A wheel's swing arm turns on a sleeve between two lugs. This lug guides the sleeve's free end.

- Datum: the pivot axis, which is horizontal and parallel to the wall that carries the lug.
- Sleeve head: 19.96 mm in diameter and 7.5 mm long. It must slide endwise, so that the distance between the lugs doesn't matter.
- Carrier: a folded battery bay of 4 mm steel. Its wall face is 21 mm from the axis, and its floor's underside is 7 mm above the axis. The wall has a slot 6.2 mm wide, from 27.9 to 40.1 mm above the axis.
- The second lug stands 71 mm away and must be in line with this one.
- Load: up to 1.5 kN across the axis, in changing directions, from a laden wheel at peak drive.
- Road dirt and splashes; 400 a year.

The load changes direction, so the lug grips the bay on two faces. It is a 6 mm S235 plate, laser-cut and tumbled, that hooks round the bay's lower edge: it reaches 38 mm up the wall and 27 mm under the floor.

A 12 mm high tab enters the wall's slot and sets the lug's place before welding. It stops 1 mm short of the wall's far side, which leaves room for the weld.

The nose has a 16 mm radius round a 20 mm hole, so 6 mm of steel remains. On 20 × 6 mm of projected area, 1.5 kN presses with about 13 MPa, which is low for a joint that only slides at assembly.

Welding pulls the plates out of line. The hole is therefore drilled and reamed after welding, in line with the other lug's. The program draws it finished, so it must be left out of the laser's outline. The sleeve's head then has 0.04 mm of play and still slides.

Against splashes, the lug is painted together with the bay. The hole is masked, because paint would use up the play, and is greased at assembly.

CAD program (build123d, mm):

```python
"""Guide lug. The origin is on the pivot axis, which runs along Z; X points away from the bay's wall, and Y is up.

The BAY and PIVOT places, LUG_REACH and LUG_TAB are measured on the chassis, from its middle and from the ground.
"""

from build123d import *

BAY_Y = 87
BAY_Z = 127
BAY_T = 4
PIVOT_Y = 108
PIVOT_Z = 120
SLEEVE_HEAD = (20, 7.5)
LUG_T = 6
LUG_R = 16
LUG_REACH = (60, 165)
LUG_TAB = (148, 160)
hole = SLEEVE_HEAD[0]

wall, floor, under, high = BAY_Y - PIVOT_Y, BAY_Z - PIVOT_Z, LUG_REACH[0] - PIVOT_Y, LUG_REACH[1] - PIVOT_Z
(tab_low, tab_high), tab_end = (z - PIVOT_Z for z in LUG_TAB), wall - BAY_T + 1
with BuildPart() as p:
    with BuildSketch():
        with BuildLine():
            nose = CenterArc((0, 0), LUG_R, -105, 135)
            Polyline(nose @ 1, (wall + 8, high), (wall, high), (wall, tab_high), (tab_end, tab_high), (tab_end, tab_low), (wall, tab_low),
                     (wall, floor), (under, floor), (under, floor - 8), nose @ 0)
        make_face()
        Circle(hole / 2, mode=Mode.SUBTRACT)
    extrude(amount=LUG_T / 2, both=True)

result = p.part
```
